Design the front surround of a desktop disc printer: it frames the working opening and covers the top front. Datum: centreline x = 0, disc line y = 0, table z = 0.

- Stands on a deck at z = 42. Steel lugs behind it have front faces at y = 50; screws come from behind at x = ±209.5, z = 72.
- A picker tower sweeps from x = -113 to 189, between z = 134.2 and 266, y = 21 to 109.
- Two round bins, 130.2 mm across, stand at x = ±131, y = 0. The mechanism behind them is to be hidden.
- The centre stays open for trays, x = ±68. The fronts of two disc recorders stand in it at y = 62 to 67 and reach x = ±73.5.
- The lid turns on 7 mm shoulder screws at y = 153, z = 247, which enter a rod in the chassis.
- A rear cover carries on the top from y = 138. Its shroud beside the left pivot, x = -212 to -199, reaches forward to y = 129; the open lid rests on its back slope.
- Button unit: body 63.6 x 28.6 mm, let into the top at (166, 114); its lead comes up at the right, near x = 195, y = 115 to 142.
- Users change ink cartridges at x = -124 and need that place marked.
- Flame-retardant; 3,000 a year.

Pillars, hood and the screens behind the bins form one visible surface, so I mould them as one piece in ABS V0 with 3 mm main walls. It is drawn to the front; only the button window needs a slide.

The tower sets the opening. The sills end at z = 133, 1.2 mm under it, and the header starts at z = 267.5, 1.5 mm above it. Behind the bins the sills stand at y = 67.5, which leaves 2.4 mm. They stop at x = ±77 for the trays and the recorders' fronts, which leaves 3.5 mm beside the fronts.

The header steps back from y = 68 to 84 across the middle, so that a hand reaches the cartridges. A small pointer on the left sill marks x = -124, outside the tower's sweep. A duct behind the right pillar screens the button lead from straight ahead, up to z = 238. The lead comes up 40 mm behind it, so it still shows above that and from the side.

Ears run back to the lid's axis. Their 7.2 mm holes are drilled in line after moulding. Two bosses meet the steel lugs.

The model, in CadQuery:

```python
"""Front frame."""

import math
import cadquery as cq

BIN_X = 131
LID_OPEN = 120
WALL, DRAFT, LEAST_DRAFT = 3, 0.6, 0.52
SHUT_OFF = 4
CORNER_R = 1.5
ROOT_R = 0.7
DECK_TOP = 42
SILL_TOP = 133
HEADER_Z = 267.5
HOOD_TOP = 275.5
FLANK_X, FLARE, LEAN = 221, 0.04, 0.035
PILLAR_X, PILLAR_FOOT, PILLAR_Y, KNEE_Z = 200, 15, 62, 205
SILL_END, SILL_Y, FRAME_BACK, HUMP_Y, POINTER_X = 77, 67.5, 75, 138, -124
SHROUD_X = (-212, -199)
SHROUD_Y = 129
LID_PIVOT = (153, 247)
LID_TOP = 290
PIVOT_BORE = 7.2
POD_AT = (166, 114)
FRAME_SCREW = (209.5, 50, 72)
PILOT = 2.3


def plan(z=0.0):
    """Workplane in x and y; depths run up."""
    return cq.Workplane("XY", origin=(0, 0, z))


def side(x=0.0):
    """Workplane in y and z; depths run to the right."""
    return cq.Workplane("YZ", origin=(x, 0, 0))


def front(y=0.0):
    """Workplane in x and z; depths run to the front."""
    return cq.Workplane("XZ", origin=(0, y, 0))


def rect(a0, a1, b0, b1):
    return [(a0, b0), (a1, b0), (a1, b1), (a0, b1)]


def polar(r, degrees):
    return r * math.cos(math.radians(degrees)), r * math.sin(math.radians(degrees))


def prism(plane, corners, depth, taper=0.0):
    """Extrudes an outline; it narrows by taper degrees as it goes."""
    return plane.polyline(corners).close().extrude(depth, taper=taper)


def inside_corners(part, where):
    """The sharp edges at which two faces of a part meet in a hollow, as far as they lie where asked."""
    solid = part.solids().val()
    found = []
    for edge in solid.Edges():
        middle = edge.positionAt(0.5)
        if not where(edge, middle):
            continue
        faces = edge.ancestors(solid, "Face").Faces()
        if len(faces) == 2:
            one, other = (face.normalAt(middle).normalized() for face in faces)
            # in a hollow, the material goes on behind either face
            if one.cross(other).Length > 0.5 and solid.isInside(middle + (one - other) * 0.01):
                found.append(edge)
    return part.newObject(found)


def pegs(plane, centres, d, depth, taper):
    """Round bosses of diameter d on the plane, narrowing by taper degrees."""
    tip = d / 2 - depth * math.tan(math.radians(taper))
    peg = cq.Solid.makeCone(d / 2, tip, depth)
    return plane.pushPoints(centres).eachpoint(lambda loc: peg.moved(loc), True)


def flank_x(y, z):
    return FLANK_X + FLARE * (y - PILLAR_FOOT) - LEAN * (z - 40)


def flank(inset=0.0, s=1):
    """The case's side: it flares to the back and leans in at the top."""
    return cq.Plane(origin=(s * (flank_x(0, 0) - inset), 0, 0), normal=(s, -FLARE, LEAN))


def hood_z(y):
    return HOOD_TOP + (y - PILLAR_Y) * math.tan(math.radians(DRAFT))


def hump_y(z):
    """The rear cover's back slope, on which the open lid's rear edge rests; the ears end just in front of it."""
    reach = LID_TOP - WALL - LID_PIVOT[1]
    up, back = polar(reach, LID_OPEN)
    return LID_PIVOT[0] + back - 0.7 * (z - LID_PIVOT[1] - up)


def hood_body(inset):
    """Pillars and hood as one solid, or the room inside them."""
    rake = (PILLAR_Y - PILLAR_FOOT) / (KNEE_Z - DECK_TOP)
    body = prism(
        side(-240),
        [
            (PILLAR_FOOT - 10 * rake + inset, DECK_TOP - 10),
            (PILLAR_Y + inset, KNEE_Z),
            (PILLAR_Y + inset, hood_z(PILLAR_Y + inset) - inset),
            (220, hood_z(220) - inset),
            (220, DECK_TOP - 10),
        ],
        480,
    )
    for s in (1, -1):
        body = body.cut(cq.Workplane(flank(inset, s)).rect(1000, 1000).extrude(100))
    return body


def jamb(y):
    """The pillar's inner side."""
    return PILLAR_X + 0.8 - (y - 10) * 0.016


def channel(y):
    return jamb(10) + 3.2 - (y - 10) * 0.033, y


def header_line():
    """It is set back in the middle, to reach the cartridges."""
    return [(-PILLAR_X - 1, 68), (-150, 68), (-135, 84), (56, 84), (71, 68), (PILLAR_X + 1, 68)]


def sill_line(z):
    return (
        plan(z)
        .moveTo(SILL_END, FRAME_BACK)
        .lineTo(SILL_END + 0.15, SILL_Y)
        .lineTo(BIN_X, SILL_Y)
        .threePointArc((167.5, 61.2), (jamb(43), 43))
    )


def frame_back():
    """What lies behind the front frame's flanks and their ears."""
    return [
        (hump_y(210) - 1.5, 210),
        (hump_y(275.3) - 1.5, 275.3),
        (HUMP_Y, hood_z(HUMP_Y) - 0.01),
        (HUMP_Y, 300),
        (230, 300),
        (230, 10),
        (FRAME_BACK + 5, 10),
        (FRAME_BACK + 5, 203),
    ]


def duct():
    """For the button lead."""
    return rect(190.8, PILLAR_X + 1, SILL_TOP - 2, 238)


def pointer():
    """It points to the cartridge-change place."""
    corners = [
        (POINTER_X - 4, SILL_TOP - 1),
        (POINTER_X + 4, SILL_TOP - 1),
        (POINTER_X + 1, 140.5),
        (POINTER_X - 3.5, 140.5),
    ]
    return prism(front(SILL_Y + 3.5), corners, 3).edges("|Y and >Z").fillet(1)


header = header_line()

hood = (
    hood_body(0)
    .edges()
    .filter(lambda e: abs(e.Center().x) > 200 and e.Center().z > HOOD_TOP)
    .fillet(1.5)
)

room = (
    hood_body(WALL)
    .edges()
    .filter(
        lambda e: e.Center().y < 200
        and e.Center().z > DECK_TOP
        and abs(e.Center().z - KNEE_Z) > 0.01
    )
    .fillet(CORNER_R)
)

way_x = (193.3, jamb(FRAME_BACK) - 0.1)
way_z = (SILL_TOP + 0.5, 235.5)
way = (
    front(FRAME_BACK)
    .center(sum(way_x) / 2, sum(way_z) / 2)
    .placeSketch(
        cq.Sketch()
        .rect(way_x[1] - way_x[0], way_z[1] - way_z[0])
        .vertices()
        .fillet(CORNER_R + 0.5)
    )
    .extrude(FRAME_BACK - PILLAR_Y - WALL, taper=1)
    .faces("<Y")
    .edges()
    .fillet(CORNER_R)
)

walls = (
    sill_line(30)
    .lineTo(jamb(10), 10)
    .lineTo(*channel(10))
    .lineTo(*channel(44.8))
    .threePointArc((168.5, 64), (BIN_X, SILL_Y + WALL))
    .lineTo(SILL_END + 2.9, SILL_Y + WALL)
    .lineTo(SILL_END + 2.7, FRAME_BACK)
    .close()
    .extrude(SILL_TOP - 31.5)
)
walls = walls.union(
    prism(
        plan(SILL_TOP - 2),
        [(jamb(10), 10), channel(10), channel(FRAME_BACK), (jamb(FRAME_BACK), FRAME_BACK)],
        150,
    )
)
ledge = (
    sill_line(SILL_TOP - 5)
    .lineTo(*channel(43))
    .lineTo(*channel(FRAME_BACK))
    .close()
    .extrude(6)
    .intersect(
        prism(
            side(),
            [(40, SILL_TOP - 3.4), (80, SILL_TOP - 2.9), (80, SILL_TOP), (40, SILL_TOP - 0.5)],
            240,
        )
    )
)
walls = walls.union(ledge)
walls = walls.union(walls.mirror("YZ"))
header_back = [
    (x + (x == -150) * -1.2 + (x == -135) * -1.2 + (x in (56, 71)) * 1.2, y + 2.8)
    for x, y in header[::-1]
]
walls = walls.union(prism(plan(HEADER_Z), header + header_back, 12)).intersect(hood)

opening = [
    (-jamb(10), 10),
    (-jamb(68), 68),
    *header[1:-1],
    (jamb(68), 68),
    (jamb(10), 10),
]
frame = (
    hood.cut(room)
    .cut(prism(plan(20), opening, 270))
    .union(walls)
    .union(prism(front(FRAME_BACK), duct(), FRAME_BACK - PILLAR_Y, 1))
    .cut(way)
    .union(pointer())
)

# bosses, with cored holes for tapping screws and a lead-in
bosses = [(s * FRAME_SCREW[0], FRAME_SCREW[2]) for s in (1, -1)]
frame = (
    frame.union(pegs(front(FRAME_SCREW[1]), bosses, 6, 24.5, -DRAFT))
    .cut(pegs(front(FRAME_SCREW[1]), bosses, PILOT, 18, LEAST_DRAFT))
    .cut(pegs(front(FRAME_SCREW[1]), bosses, PILOT + 0.8, 0.5, 45))
)

hood_rear = [
    (flank_x(HUMP_Y, 272) - WALL, HUMP_Y),
    (flank_x(200, 272) - WALL, 200),
    (-flank_x(200, 272) + WALL, 200),
    (-flank_x(HUMP_Y, 272) + WALL, HUMP_Y),
]
pod_window = plan(270).center(*POD_AT).rect(64, 29).extrude(10).edges("|Z").fillet(13)
shroud_notch = prism(
    front(HUMP_Y),
    rect(SHROUD_X[0] - 0.9, SHROUD_X[1] + 0.9, 270, 280),
    HUMP_Y - SHROUD_Y + 0.2,
    SHUT_OFF,
)
frame = (
    frame.cut(prism(side(-240), frame_back(), 480))
    .cut(plan().rect(600, 600).extrude(DECK_TOP))
    .cut(prism(plan(260), hood_rear, 20))
    .cut(pod_window)
    .cut(shroud_notch)
)

# in the pillars
frame = inside_corners(
    frame, lambda e, m: PILLAR_X + 1.5 < abs(m.x) < PILLAR_X + 4 and not e.IsClosed()
).fillet(CORNER_R)
# behind the header
frame = inside_corners(
    frame, lambda e, m: abs(m.x) < PILLAR_X - 1 and m.z > HOOD_TOP - WALL and m.y < 100
).fillet(CORNER_R)
# behind the sills
frame = inside_corners(
    frame, lambda e, m: SILL_END < abs(m.x) < 190 and m.z < SILL_TOP - 2
).fillet(CORNER_R)
# sills and duct at the jambs
frame = inside_corners(
    frame, lambda e, m: abs(m.x) > PILLAR_X - 1 and e.Length() > 50
).fillet(CORNER_R)
frame = inside_corners(frame, lambda e, m: e.IsClosed() and e.Length() > 15).fillet(ROOT_R)

frame = frame.cut(side(-240).center(*LID_PIVOT).circle(PIVOT_BORE / 2).extrude(480))

result = frame
```
